Power transistors in an inverter are pressed onto a heat sink in pairs by one steel leaf spring. The spring is earthed through its post; the transistors are live. Design the insulator between them.

Datum: the post's axis on the sink's face, pairs lying along y.
- Post: hexagon 5.5 across flats, 9 high.
- Transistors: 15.9 wide, from y = ±10 to ±31, tops at z = 6. They lie on ceramic whose top is at z = 1.
- Leaf: 44 long, 14 wide in the middle and 6 at the tips, 0.8 thick. Its tips bear at z = 8, y = ±22, with 65 N each.
- A circuit board, 2 thick, starts at z = 12. The insulator must hang from it while the board is lowered, then find the post.
- Pairs are 21 apart.
- The sink runs about 31 K above air of up to 50 °C.
- Nine per unit, 270,000 a year.

Steady load on warm plastic makes it creep, so the spring's force should only squeeze this part, never bend it. Each leaf tip stands directly over a foot of 12 x 6 that rests on the transistor. The pressure is 65/72 = 0.9 MPa. I mould the holder in PBT-GF30 V0, which insulates and keeps its shape when warm.

The plate is 19.4 x 52 and 1.6 thick, which leaves 1.6 between neighbours at the 21 pitch. Above it, a 2.2 wall follows the leaf's outline up to the board and screens the earthed steel from live pins.

Below, a collar surrounds the post, and a rib stands between it and each transistor. They reach down to 0.5 above the ceramic's level.

Two 1.9 pegs enter the board and locate the holder, and the soldered transistors below keep it there during assembly. The 6.6 bore clears the hexagon's 6.4 corners and flares to 8.2 at its mouth, so it finds the post as the board comes down.

CAD program (CadQuery, mm):

```python
"""Holder. Beds the leaf and insulates it; the plastic is only squeezed, between the leaf's tips and its feet. The heat sink's face is z = 0"""

import math
import cadquery as cq

DRAFT = 1
ROOT_R = 0.5  # at the feet of ribs and bosses


def row(count, pitch, middle=0):
    return [middle + pitch * (k - (count - 1) / 2) for k in range(count)]


def grid(xs, ys=(0,)):
    return [(x, y) for x in xs for y in ys]


def slope(degrees):
    return math.tan(math.radians(degrees))


RIB = 1.5
INSIDE_R = 0.8
TUB_BACK = 130
HOLDER, HOLDER_COLLAR, HOLDER_SKIRT, HOLDER_HOLE, HOLDER_WALL = (19.4, 52), 9.8, 4.9, 6.6, 2.2  # collar, skirts and wall insulate post and leaf
LEAF = (14, 6, 44)
LEAF_FLAT = 8
HOLDER_FEET, HOLDER_FOOT = grid((0,), row(2, LEAF[2])), (12, 6, 1, 0.4)
HOLDER_PEGS, HOLDER_PEG = grid((0,), row(2, LEAF[2] + 2.8)), 1.9  # stand in the power board
TO247 = (15.9, 21, 5)
TO247_IN = 10
PAD_T = 1
HOLDER_TOP = 8
HOLDER_SEAT = PAD_T + TO247[2] + HOLDER_FOOT[3]
POWER_Y = 116
POWER_T = 2
PIN_PLAY = 0.3


def rounded(w, h, r):
    s = cq.Sketch().rect(w, h)
    return s.vertices().fillet(r) if r else s


def block(w, h, r, height, draft=DRAFT):
    """A drafted block that stands on z = 0."""
    lean = height * slope(draft)
    top = rounded(w - 2 * lean, h - 2 * lean, r and r - lean)
    return (
        cq.Workplane("XY")
        .placeSketch(rounded(w, h, r), top.moved(cq.Location(cq.Vector(0, 0, height))))
        .loft(ruled=True)
    )


def post(d, height, draft=DRAFT):
    return cq.Workplane(obj=cq.Solid.makeCone(d / 2, d / 2 - height * slope(draft), height))


def rooted(body, w, h, z, r, at=(0, 0)):
    """The body, with the fillet that blends a boss or rib, w by h at its foot, into the floor at z."""
    x, y = at
    foot = cq.selectors.BoxSelector(
        (x - w / 2 - 0.1, y - h / 2 - 0.1, z - 0.1),
        (x + w / 2 + 0.1, y + h / 2 + 0.1, z + 0.1),
        boundingbox=True,
    )
    return body.edges(foot).fillet(r)


def leaf_outline(grow=0):
    """The leaf's outline, with rounded corners."""
    middle, tip, length = LEAF
    right = [(w / 2 + grow, y) for w, y in ((tip, -length / 2 - grow), (middle, 1 - LEAF_FLAT / 2), (middle, LEAF_FLAT / 2 - 1), (tip, length / 2 + grow))]
    corners = right + [(-x, -y) for x, y in right]
    return cq.Sketch().polygon(corners + corners[:1]).vertices().fillet(1 + grow / 2)


board = TUB_BACK - POWER_Y - POWER_T
grow = PIN_PLAY + HOLDER_WALL
wall = (
    cq.Workplane("XY", origin=(0, 0, HOLDER_TOP))
    .placeSketch(leaf_outline(grow))
    .extrude(board - HOLDER_TOP, taper=DRAFT)
)
bed = (
    cq.Workplane("XY", origin=(0, 0, HOLDER_TOP))
    .placeSketch(leaf_outline(PIN_PLAY))
    .extrude(board - HOLDER_TOP, taper=-DRAFT)
    .faces("<Z")
    .edges()
    .fillet(PIN_PLAY)
)

# the plate is wider than the holder until the wall's root is filleted
body = (
    cq.Workplane("XY", origin=(0, 0, HOLDER_SEAT))
    .rect(HOLDER[0] + 4 * INSIDE_R, HOLDER[1] + 4 * INSIDE_R)
    .extrude(HOLDER_TOP - HOLDER_SEAT)
    .union(wall)
)
body = rooted(body, LEAF[0] + 2 * grow, LEAF[2] + 2 * grow, HOLDER_TOP, INSIDE_R)
body = body.cut(bed).intersect(block(*HOLDER, 2, board).translate((0, 0, HOLDER_SEAT)))

for x, y in HOLDER_PEGS:
    body = body.union(post(HOLDER_PEG, POWER_T, 3).translate((x, y, board)))

# collar, feet and skirts hang from the seat
skirts = grid((0,), row(2, 2 * TO247_IN - RIB - 0.6))
under = post(HOLDER_COLLAR, HOLDER_SKIRT)
for x, y in HOLDER_FEET:
    under = under.union(block(*HOLDER_FOOT).translate((x, y, 0)))
for x, y in skirts:
    under = under.union(block(TO247[0], RIB, 0, HOLDER_SKIRT).translate((x, y, 0)))
body = body.union(under.rotate((0, 0, 0), (1, 0, 0), 180).translate((0, 0, HOLDER_SEAT)))
body = rooted(body, HOLDER_COLLAR, HOLDER_COLLAR, HOLDER_SEAT, INSIDE_R)
for at in skirts:
    body = rooted(body, TO247[0], RIB, HOLDER_SEAT, ROOT_R, at)

mouth, r = HOLDER_SEAT - HOLDER_SKIRT, HOLDER_HOLE / 2
hole = (
    cq.Workplane("XZ")
    .polyline([(0, mouth), (r + 0.8, mouth), (r + 0.05, mouth + 1.5), (r, HOLDER_SEAT), (r, HOLDER_TOP), (0, HOLDER_TOP)])
    .close()
    .revolve(360, (0, 0, 0), (0, 1, 0))
)
result = body.cut(hole)  # finds its post
```
